The controller of a leg suit rides high on the wearer's back and needs a box over it. Positions count from the rear face of its tray, the centre line and the tray's lower edge.

- Tray: 126 wide, 142 tall, 2.3 thick. M3 x 8 screws come through it from the front, 55 mm either side, at heights 8 and 134.
- Controller: 96 x 84, centred at height 82, reaching 39 mm behind the tray. Plugs and wires need about 25 mm more.
- Two uprights come in from below, 16 to 32 mm either side of centre and 16 mm deep, with a cable loom between them.
- Side rails stand outside, 68 mm from the centre line.
- It must end within 100 mm of the tray.
- It sees rain, knocks and door frames, and has to be red.
- Ten a year.

Ten boxes a year don't pay for a mould, so the cover is printed in PETG, which is tough enough for knocks, and then painted. It is printed on its back with the open side up, so the inside needs no support.

The box is 76 mm deep with 3 mm walls. That leaves 34 mm behind the controller for plugs and wires. The upper rear edge is rounded to 26 mm, the lower one to 12 and the sides to 10, so that the box slides off a door frame.

Four 12 mm posts run back from the rim and merge with the walls. Each has a 4 mm hole, 8 mm deep, for a 6 mm brass insert, since threads cut in plastic wear out with service. A notch in the floor, 65 mm wide and 20 mm deep, lets uprights and loom in. The top stays closed against rain.

CAD program (CadQuery, mm):

```python
"""Upper cover. x points forward and z up; the tray's rear face lies at x = -4, its centre line at y = 0 and its lower edge at z = 356."""

import cadquery as cq

WALL, BOSS_D, INSERT_D, INSERT_L = 3, 9, 4, 6  # printed covers
SPINE_X = -4
SPINE_Y = 24
SPINE_SIDE = 15.875
UPPER_Z, UPPER_HALF, UPPER_REAR = (356, 498), 63, -80
COVER_R = 10
UPPER_BOSSES = [(y, z) for y in (-55, 55) for z in (364, 490)]
NOTCH_X = -24

SPINE_ROOM = SPINE_Y + SPINE_SIDE / 2 + 0.1


def upper_cover_body(inset):
    (z0, z1), rear, front = UPPER_Z, UPPER_REAR + inset, SPINE_X + inset
    return (
        cq.Workplane("XY", origin=(rear, 0, z0 + inset))
        .box(front - rear, 2 * (UPPER_HALF - inset), z1 - z0 - 2 * inset, centered=(False, True, False))
        .edges("|Y and <X and >Z")
        .fillet(26 - inset)
        .edges("|Y and <X and <Z")
        .fillet(12 - inset)
        .faces("|Y")
        .edges("not >X")
        .fillet(COVER_R - inset)
    ) if False else _rounded(rear, front, z0 + inset, z1 - inset, inset)


def _rounded(rear, front, low, high, inset):
    block = cq.Workplane("XY", origin=(rear, 0, low)).box(
        front - rear, 2 * (UPPER_HALF - inset), high - low, centered=(False, True, False)
    )
    top, bottom = 26 - inset, 12 - inset
    block = block.edges(cq.selectors.NearestToPointSelector((rear, 0, high))).fillet(top)
    block = block.edges(cq.selectors.NearestToPointSelector((rear, 0, low))).fillet(bottom)
    return block.faces("|Y").edges("not >X").fillet(COVER_R - inset)


posts = (
    cq.Workplane("YZ", origin=(SPINE_X, 0, 0))
    .pushPoints(UPPER_BOSSES)
    .circle((BOSS_D + 3) / 2)
    .extrude(UPPER_REAR - SPINE_X)
    .intersect(upper_cover_body(WALL / 2))
)
inserts = (
    cq.Workplane("YZ", origin=(SPINE_X, 0, 0))
    .pushPoints(UPPER_BOSSES)
    .circle(INSERT_D / 2)
    .extrude(-INSERT_L - 2)
)
notch = (
    cq.Workplane("XY", origin=(NOTCH_X, 0, UPPER_Z[0]))
    .box(5 - NOTCH_X, 2 * (SPINE_ROOM + 0.5), 2 * (WALL + 1), centered=(False, True, True))
    .edges("|Z and <X")
    .fillet(2)
)

result = upper_cover_body(0).cut(upper_cover_body(WALL)).union(posts).cut(inserts).cut(notch)
```
